In a vial shaker, an aluminium carrier is swung in a circle of 1.5 mm radius at up to 750 rpm, and this piece stands in its slot so that the carrier cannot turn. From the top of the 4 mm base plate, where a screw comes up through a 3.4 mm hole, the anodised carrier lies between 7 and 13 mm with a slot 6.1 mm wide; on it lie a 3 mm glide ring with a 6.2 mm bore and a coil spring, 6.8 mm inside and 8.2 outside, which has to be held at 12 mm length and then pushes up with 8 N. The carrier pushes sideways with about 5 N, nothing may be oiled, and 800 a year are needed.

One turned pin can do both jobs: guide the slot and hold the spring down. The shank is 6 mm, which leaves 0.1 in the slot and lets ring and spring slip over it.

The spring starts at 13 + 3 = 16 mm and is 12 long, so the head's underside lies at 28. The head is 10 mm across, wider than the spring's 8.2, and 4 high.

The foot stands flat on the base, with an M3 thread 6 mm deep for the screw from below. An 8 mm screw uses 4 of them.

Sideways, 5 N at 10 mm height is 50 N mm. Round the threaded hole the section has about 20 mm³, so the stress is 2.5 MPa. Wear matters more than strength, and brass runs dry on anodised aluminium without seizing. A small chamfer at the foot helps the pin through ring and slot.

The part in FreeCAD (millimetres):

```python
"""Guide pin. Keeps the carrier from turning; its head is the hold-down spring's seat."""

import FreeCAD as App
import Part
from FreeCAD import Vector

PITCH = {2.5: 0.45, 3: 0.5, 4: 0.7, 5: 0.8, 7: 0.75, 12: 1}
LEAD_IN = 0.3
CARRIER_Z = 7
CARRIER_T = 6
TOP_GLIDE_T = 3
HOLD_SPRING_L = 12
HOLD_SPRING_Z = CARRIER_Z + CARRIER_T + TOP_GLIDE_T


def tap(body, m, length):
    thread = Part.makeCylinder(m / 2, length)
    core = Part.makeCylinder((m - PITCH[m]) / 2, length + 1.6 * PITCH[m])
    return body.cut(thread).cut(core)


def turned(profile):
    """The half section of a round piece, from (radius, z) corners."""
    points = [Vector(r, 0, z) for r, z in profile]
    return Part.Face(Part.makePolygon(points + points[:1]))


seat = HOLD_SPRING_Z + HOLD_SPRING_L
half = turned([(0, 0), (3 - LEAD_IN, 0), (3, LEAD_IN), (3, seat), (5, seat), (5, seat + 3.5), (4.5, seat + 4), (0, seat + 4)])
pin = half.revolve(Vector(0, 0, 0), Vector(0, 0, 1), 360)
pin = tap(pin, 3, 6)

result = pin
Part.show(result)
```
